In a small walking robot's hip, two 50 mm square joint units sit at right angles, and a pair of these plates on opposite flanks, 25 mm from the axes, makes them one link. From the point where the axes cross, with x along the upper unit's axis and y down the lower one's, the units offer M3 threads at (15, ±15), (−5, ±15), (±15, 45) and (±15, 65) mm. The link turns about the upper axis past a fixed face 35 mm away, and the pair carries up to 28 N m about either horizontal axis; 400 plates are made a year.

Each pair carries 28 N m across 53 mm between plate middles, so a plate pulls or pushes with 528 N. Bending in its own plane gives it 14 N m. Across two screw holes the 44 × 3 mm section keeps 758 mm³, so that is 14,000 / 758 = 18 MPa; milled 6061 is enough and 7075 would gain nothing.

The upper end decides the outline. It stops at y = −19, only 4 mm beyond the screw centres. Its outer corner then turns at √(28² + 19²) = 33.8 mm and passes the fixed face at 35. With the 7 mm margin used at the other edges it would reach 35.6 and strike.

The lower edge lies at y = 72. All eight holes are plain 3.4 mm clearance, so one drawing serves both flanks and both legs. The corners have a 4 mm radius and the edges a 0.5 mm chamfer.

CAD program (CadQuery, mm):

```python
"""Hip link plate."""

import cadquery as cq

CLEAR = {2: 2.2, 2.5: 2.7, 3: 3.4, 4: 4.5}
EDGE = 1
GAP = 1
MOTOR_L = 17.5
COVER_L = 10

# Leg module
SIDE = 50
GEAR_L = 20.5
MOUNT = 15
ROWS = (10, 30)

PLATE = 3

half = SIDE / 2
split = -GAP - GEAR_L
seam = split - MOTOR_L
back = seam - COVER_L
mid = (GAP - back) / 2  # half the room between a yoke's cheeks
pair = half + GAP - back  # from a module's axis to the flange of one that stands on its side

link_holes = [(mid - row, u) for row in ROWS for u in (-MOUNT, MOUNT)] + [(u, pair - row) for row in ROWS for u in (-MOUNT, MOUNT)]

low, high = -MOUNT - 4, pair - ROWS[0] + 7

result = (
    cq.Workplane("XY")
    .center(0, (low + high) / 2)
    .box(SIDE - 6, high - low, PLATE)
    .edges("|Z")
    .fillet(4)
    .faces("|Z")
    .edges()
    .chamfer(EDGE / 2)
    .faces(">Z")
    .workplane(origin=(0, 0, PLATE / 2))
    .pushPoints(link_holes)
    .hole(CLEAR[3])
)
```
